An instrument's front panel needs a plate on which its name will be printed, for someone sitting at the bench to read.

- The panel is flat, painted light grey and leans back 22 degrees
- Free field: 120 mm wide and 20 mm high, between a pressure gauge, a lamp and the panel's edges
- Nothing may reach through the panel, because wires run behind it
- Gloves and sleeves brush past, and the panel is wiped with alcohol, so the coloured ground must not rub off and no corner may catch
- 100 a year, indoors

Wiping and sleeves wear whatever stands highest, so I put the printed ground lower. The plate is milled from 6061 strip, 88 x 13.5 x 2.5 mm, with a field sunk by 0.5 mm inside a rim 1.2 mm wide. The whole plate is painted dark red, to stand out from the light panel; the rim takes the rubbing of sleeves and spares the field, 85.6 x 11.1 mm. A cloth under a fingertip still reaches the field, only 0.5 mm down, and so does the alcohol. The paint must therefore be a two-part polyurethane, fully cured, and the name printed in a two-part ink.

The back is plain and flat for glue, so the panel needs no holes and nothing touches the wires. Outer corners have a 1 mm radius and the part is tumbled, so that it doesn't catch a glove. The field's corners are rounded to 1.5 mm, which a small end mill leaves in one pass. For 100 a year a short milling program is enough; a stamping tool would not be repaid.

The part in build123d (millimetres):

```python
"""Nameplate."""

from build123d import *

CUT = Mode.SUBTRACT
NAMEPLATE_SIZE, NAMEPLATE_T, NAMEPLATE_RIM, NAMEPLATE_RECESS = (88, 13.5), 2.5, 1.2, 0.5

with BuildPart() as plate:
    with BuildSketch():
        RectangleRounded(*NAMEPLATE_SIZE, 1)
    extrude(amount=NAMEPLATE_T)
    with BuildSketch(Plane.XY.offset(NAMEPLATE_T)):
        RectangleRounded(*[side - 2 * NAMEPLATE_RIM for side in NAMEPLATE_SIZE], 1.5)
    extrude(amount=-NAMEPLATE_RECESS, mode=CUT)

result = plate.part
```
